- The sliding half of a robot gripper that clamps rows of cartons up to 900 mm long and 170 mm high.
- Datum: the carriages' mounting face and the middle between them, x toward the cartons.
- Two rail carriages, at y = ±375 mm; each has four M6, 40 mm apart in x and 53 mm in y.
- Two pull rods with M10 threads, at y = ±240 mm, 49 mm down; their length will suit the jaw.
- Rubber pads, 110 mm high and 1,000 mm long in all, with their middle 246 mm down; cartons stand 305 mm down.
- Behind it a claw bar turns, at x = 12 mm, 197 mm down; its arms need 25 mm round it.
- Ribs and claw brackets will be welded to the back.
- Pull: 1,240 N in all.
- Weight counts against payload. 600 a year.

A long, light wall with a mounting flange is a bent sheet. I use 6 mm 5052-H32, which bends and welds well, 1,010 mm long to back both pads. The inner bend radius is 9 mm.

The flange lies under the carriages. From it the wall drops past the pull rods, then steps 24 mm forward and runs down to just above carton level. The step matters: a straight wall's back would stand 23 mm from the claw bar's axis, where its arms need 25 mm. With the step it is 47 mm.

The sheet ends 302 mm down, 3 mm above the surface that the cartons stand on. At 305 mm it would be level with that surface, and its edge would scrape there as the jaw slides. The pads end at 301 mm and stay backed.

The rods pull 197 mm above the pads' middle, so the sheet bends with 1,240 × 0.197 = 244 N·m. Spread over the full length that is 40 MPa, but below the rods the sheet alone would already give about 2.5 mm, so it relies on the ribs behind.

The 6.6 and 11 mm screw holes lie near the bends and are drilled after bending, so they stay round and in place.

CAD program (build123d, mm):

```python
"""Moving jaw. The brief's datum lies at x = -331, y = 0, z = -125 here; x points toward the cartons and z up."""

import math
from typing import NamedTuple
from build123d import *

def corners(w, h, about=(0, 0)):
    return [(about[0] + i * w / 2, about[1] + j * h / 2) for i, j in ((1, 1), (-1, 1), (-1, -1), (1, -1))]


class Holes(NamedTuple):
    """Like holes: where their mouths lie, and the way out of the metal."""

    name: str
    kind: str  # drill, tap, ream, recess, or seat (a bored fit with a lead-in)
    out: str
    at: list
    d: float
    depth: float
    through: bool = False
    opened: float = 0  # the diameter that is already open
    pitch: float = 0  # of a fine thread


WAYS = {"+X": (1, 0, 0), "-X": (-1, 0, 0), "+Y": (0, 1, 0), "-Y": (0, -1, 0), "+Z": (0, 0, 1), "-Z": (0, 0, -1)}
PITCH = {3: 0.5, 4: 0.7, 5: 0.8, 6: 1, 8: 1.25, 10: 1.5, 12: 1.75, 16: 2, 24: 3}
LEAD_IN = 0.8
ADAPTER = (310, 300, 15)
BEAM = (30, 50, 3, 780)
PROFILE = 30
CROSS_AT = 375
CROSS_TOP = -ADAPTER[2] - BEAM[1]
JAW_TOP = CROSS_TOP - 2 * PROFILE
CARRIAGE_AT = -331
CARRIAGE_HOLES = corners(40, 53)
JAW_SHEET, JAW_RADIUS, JAW_LENGTH, JAW_BOTTOM = 6, 9, 1010, -427  # the edge slides 3 above the surface that the cartons stand on
MOVING_JAW = [(-360, JAW_TOP - JAW_SHEET / 2), (-293, JAW_TOP - JAW_SHEET / 2), (-293, -194), (-269, -272), (-269, JAW_BOTTOM)]
CLAMP_AT = 240
CLAMP_HEIGHT = -174


def corner_arc(before, p, after):
    """Start, middle and end of the arc that rounds the corner p."""
    at = Vector(*p[:2])
    if len(p) < 3 or not p[2]:
        return [at]
    a, b = ((Vector(*q[:2]) - at).normalized() for q in (before, after))
    half = math.radians(a.get_angle(b)) / 2
    return [at + a * (p[2] / math.tan(half)), at + (a + b).normalized() * (p[2] / math.sin(half) - p[2]), at + b * (p[2] / math.tan(half))]


def outline(points):
    """A face through corners (x, y) or (x, y, radius)."""
    if sum(a[0] * b[1] - a[1] * b[0] for a, b in zip(points, [*points[1:], points[0]])) < 0:
        points = points[::-1]
    arcs = [corner_arc(*three) for three in zip([points[-1], *points], points, [*points[1:], points[0]])]
    edges = []
    for arc, following in zip(arcs, [*arcs[1:], arcs[0]]):
        edges += [Edge.make_three_point_arc(*arc)] if len(arc) > 1 else []
        edges.append(Edge.make_line(arc[-1], following[0]))
    return Face(Wire(edges))


def revolved(profile):
    """A body about z; a third number rounds a corner."""
    with BuildPart() as part:
        revolve(Plane.XZ * outline(profile), Axis.Z)
    return part.part


def tap_drill(holes):
    core = holes.d - (holes.pitch or PITCH[holes.d])
    return round(core + 0.001, 1)


def sink(features):
    """Cuts holes into the piece that is being built."""
    cutters = []
    for h in features:
        r, past = h.d / 2, 0.5 * h.through
        side = [(r, 0.5), (r, -h.depth - past)]
        if h.kind in ("seat", "ream"):
            side[:1] = [(r + LEAD_IN, 0.5), (r + LEAD_IN, 0), (r, -LEAD_IN)]
        if h.kind == "tap" and not h.through:
            side += [(tap_drill(h) / 2, -h.depth), (tap_drill(h) / 2, -h.depth - 3 * (h.pitch or PITCH[h.d]))]
        cutter = revolved([(0, 0.5), *side, (0, side[-1][1])])
        cutters += [Plane(p, z_dir=WAYS.get(h.out, h.out)).location * Rot(0, 0, 37) * cutter for p in h.at]
    if cutters:
        add(cutters, mode=Mode.SUBTRACT)


def bent_jaw(middle):
    with BuildPart() as part:
        with BuildSketch(Plane.XZ):
            with BuildLine() as line:
                FilletPolyline(*middle, radius=JAW_RADIUS + JAW_SHEET / 2)
            trace(line.line, line_width=JAW_SHEET)
        extrude(amount=JAW_LENGTH / 2, both=True)
    return part.part


CLAMPS = (-CLAMP_AT, CLAMP_AT)
ENDS = (-CROSS_AT, CROSS_AT)
MOVING_JAW_HOLES = [Holes("carriage screws", "drill", "+Z", [(CARRIAGE_AT + u, y + v, JAW_TOP) for y in ENDS for u, v in CARRIAGE_HOLES], 6.6, JAW_SHEET, True),
                    Holes("push rod screws", "drill", "+X", [(MOVING_JAW[1][0] + JAW_SHEET / 2, y, CLAMP_HEIGHT) for y in CLAMPS], 11, JAW_SHEET, True)]
blank = bent_jaw(MOVING_JAW)
features = MOVING_JAW_HOLES
cores = ()

with BuildPart() as part:
    add(blank)
    if cores:
        add(cores, mode=Mode.SUBTRACT)
    sink(features)

result = part.part
```
